- Outer bearing for a wheel shaft on a toy car's drive axle.
- Datum: the end face of the plastic axle cone, which is 10.6 mm across.
- Seat in the cone: 7.0 mm bore, 7 mm deep and slightly tapered, with two flats 6.4 mm apart at the mouth.
- Shaft: plated steel, 4.0 mm, up to 650 rpm, or 1,300 rpm through the differential while the other wheel is held.
- A steel thrust washer, 9 mm across, turns with the wheel 2.7 mm outside the datum and pushes inward in bends.
- Radial load about 12 N with the car fully laden.
- Dust, no water, no upkeep.
- 200,000 a year, two per axle.

At 12 N on a 4 mm shaft, a plain plastic bearing is enough. Acetal runs well on steel without upkeep, and it moulds to size in one shot.

The bush is 8.5 mm long overall, of which a chamfer takes 0.3 mm off the bore, so the pressure is 12 / (4 × 8.2) = 0.37 MPa. Its bore is 4.15 mm, which leaves 0.15 mm of play. The 7.06 mm body presses into the cone by only 0.06 mm, enough to centre it without closing the bore much. Two flats, 6.2 mm apart, stop it turning, so the press doesn't have to.

The 2.5 mm flange takes the washer's thrust and leaves 0.2 mm of running gap. It flares to 12 mm, wider than both washer and cone, and so covers the joint. A chamfer on the inner end leads the body into its seat.

The model, in FreeCAD:

```python
"""Bush."""

from math import cos, radians, sin, tan

import FreeCAD as App
import Part
from FreeCAD import Vector


DRAFT = 0.75  # degrees
SLOPE = tan(radians(DRAFT))
LEAD_IN = 0.3
BUSH_FLANGE_D, BUSH_FLANGE_T, BUSH_FLARE = 12, 2.5, 0.4
BUSH_SEAT_D, BUSH_AF, BUSH_L, BUSH_BORE = 7, 6.2, 6, 4.15
BUSH_PRESS = 0.06  # only centres the bush: flats key it, and the wheel shuts it in


def face(*points):
    """The face inside a polygon of (y, z) points on the YZ plane."""
    corners = [Vector(0, y, z) for y, z in points]
    return Part.Face(Part.makePolygon(corners + corners[:1]))


def flats(start, end, across):
    """What two drafted flats take off a round seat on the axle; they lie so far apart at z = start."""
    narrow = across / 2 - SLOPE * abs(end - start)
    side = face((across / 2, start), (across, start), (across, end), (narrow, end))
    side.translate(Vector(-across, 0, 0))
    side = side.extrude(Vector(2 * across, 0, 0))
    return [side, side.mirror(Vector(0, 0, 0), Vector(0, 1, 0))]


bore, body = BUSH_BORE / 2, (BUSH_SEAT_D + BUSH_PRESS) / 2
tip = body - SLOPE * BUSH_L
profile = face(
    (bore, LEAD_IN - BUSH_L),
    (bore + LEAD_IN, -BUSH_L),
    (tip - LEAD_IN, -BUSH_L),
    (tip + LEAD_IN * sin(radians(DRAFT)), LEAD_IN * cos(radians(DRAFT)) - BUSH_L),
    (body, 0),
    (BUSH_FLANGE_D / 2 - BUSH_FLARE, 0),
    (BUSH_FLANGE_D / 2, BUSH_FLANGE_T),
    (bore, BUSH_FLANGE_T),
)
bush = profile.revolve(Vector(0, 0, 0), Vector(0, 0, 1), 360)
bush = bush.cut(flats(0, -BUSH_L, BUSH_AF)).removeSplitter()

result = bush
Part.show(result)
```
